- Turns a robot's forearm square to its elbow joint. Datum: the crossing of the joint axis (z) and the forearm axis (x).
- Joint flange at z = 53: Ø82 outside, Ø63.95 spigot 3 long, eight M4 screws on Ø75.5 reaching 7 mm in, Ø3 dowel 5 mm in. Screws start 22.5° and the dowel lies 11.25° from +x toward +y. Round the flange, the joint's Ø90 housing turns 0.5 mm clear of the elbow's face.
- Forearm tube at x = 60: Ø80 outside, Ø55.95 spigot 3 long, eight M3 screws on Ø63 reaching 8 mm in, Ø3 dowel 5 mm in. Same angles, from −z toward +y.
- Both sets of screws are driven from the neighbours' sides.
- Three wires run loose through the bend and must not chafe.
- Load: 100 N m peak from the joint. Hands touch the outside.
- 1,500 are needed a year.

The outside is a quarter bend of 48 mm centreline radius that shrinks smoothly from Ø90 to Ø80, with short straight ends out to the two faces. It runs flush into both neighbours and has no step to catch a hand.

The screws need depth, so each end has an 8 mm floor, while the walls between are only about 5 mm. That makes the inside wider than its mouths: Ø80 behind Ø64, and Ø71 behind Ø56. A steel core could not leave such a bend. I therefore cast it in A356 in a metal die with a sand core, parted in the plane of the bend, and heat treat it to T6.

Each end is milled in one set-up, so bore, face, threads and dowel hole agree. Inside corners have R1.5, and the mouths are chamfered 0.5 mm at the two faces. Their inner edges, 8 mm in, are rounded to R1, because the loose wires would chafe on sharp ones. A corner-rounding cutter that cuts on its back reaches them through the mouths, in the same set-ups. A brush then blends them into the cast floors and deburrs the screw holes, which break through beside them.

The part in CadQuery (millimetres):

```python
"""Elbow bend."""

import math
import cadquery as cq

LEAD = 0.5  # lead-in chamfer
EDGE = 0.3  # broken edge
DOWEL_D = 3
DOWEL_IN = 5
DOWEL_ANGLE = 11.25
PORT_SCREWS, PORT_START = 8, 22.5
PORT_FLOOR = 8
PORT_THREAD = 9.5
CORE_FILLET = 1.5
MOUTH_ROUND = 1  # on the mouths' inner edges, for the loose wires


class JointSize:
    """Diameters and lengths of one joint."""

    def __init__(self, od, port, port_bore, port_pcd, port_m, port_room):
        self.od = od
        self.port = port  # crossing of the axes to the side port's face
        self.port_bore = port_bore
        self.port_pcd = port_pcd
        self.port_m = port_m
        self.port_room = port_room


LARGE = JointSize(od=90, port=53, port_bore=64, port_pcd=75.5, port_m=4, port_room=80)
SMALL = JointSize(od=80, port=48, port_bore=56, port_pcd=63, port_m=3, port_room=71)
ELBOW_OUT, ELBOW_BEND = 60, 48
ELBOW_DEPTH = LARGE.port  # brings the forearm back into the plane through the base's axis
ELBOW_MOUTH = cq.Plane((ELBOW_OUT, 0, 0), (0, 0, -1), (1, 0, 0))


def elbow_sweep(first, last):
    """A quarter bend from diameter first, facing +z, to diameter last, facing +x."""
    sections = []
    for k in range(7):
        a = math.radians(15 * k)
        centre = (ELBOW_BEND * (1 - math.cos(a)), 0, ELBOW_BEND * (1 - math.sin(a)))
        plane = cq.Plane(centre, (math.cos(a), 0, math.sin(a)), (math.sin(a), 0, -math.cos(a)))
        sections.append(cq.Workplane(plane).circle((first + (last - first) * math.sin(a) ** 2) / 2).val())
    return cq.Workplane(obj=cq.Solid.makeLoft(sections))


def elbow_skin():
    bend = elbow_sweep(LARGE.od, SMALL.od)
    top = cq.Solid.extrudeLinear(bend.faces(">Z").val(), cq.Vector(0, 0, ELBOW_DEPTH - ELBOW_BEND))
    side = cq.Solid.extrudeLinear(bend.faces(">X").val(), cq.Vector(ELBOW_OUT - ELBOW_BEND, 0, 0))
    return bend.union(cq.Workplane(obj=top)).union(cq.Workplane(obj=side))


def elbow_room():
    bend = elbow_sweep(LARGE.port_room, SMALL.port_room)
    side = cq.Solid.extrudeLinear(bend.faces(">X").val(), cq.Vector(ELBOW_OUT - PORT_FLOOR - ELBOW_BEND, 0, 0))
    above = cq.Workplane("XY", origin=(0, 0, ELBOW_DEPTH - PORT_FLOOR)).rect(200, 200).extrude(20)
    return (
        bend.union(cq.Workplane(obj=side))
        .cut(above)
        .faces("%PLANE").edges().fillet(CORE_FILLET)
    )


skin, room = elbow_skin(), elbow_room()
elbow = skin.faces("%PLANE").edges().chamfer(EDGE).cut(room)
for j, end in (
    (LARGE, cq.Plane((0, 0, ELBOW_DEPTH), (1, 0, 0), (0, 0, 1))),
    (SMALL, ELBOW_MOUTH),
):  # for the joint's flange, and for the forearm tube
    elbow = (
        elbow.copyWorkplane(cq.Workplane(end))
        .pushPoints([(0, 0)])
        .cskHole(j.port_bore, j.port_bore + 2 * LEAD, 90, PORT_FLOOR)
        .polarArray(j.port_pcd / 2, PORT_START, 360, PORT_SCREWS)
        .hole(j.port_m, PORT_THREAD)
        .polarArray(j.port_pcd / 2, DOWEL_ANGLE, 360, 1)
        .hole(DOWEL_D, DOWEL_IN)
    )

# the screw holes are deburred where they break through the floors beside these edges
elbow = (
    elbow.edges("%CIRCLE")
    .filter(
        lambda e: (abs(e.radius() - LARGE.port_bore / 2) < 1e-3 and e.Center().z < ELBOW_DEPTH - PORT_FLOOR + 0.1)
        or (abs(e.radius() - SMALL.port_bore / 2) < 1e-3 and e.Center().x < ELBOW_OUT - PORT_FLOOR + 0.1)
    )
    .fillet(MOUTH_ROUND)
)

result = elbow
```
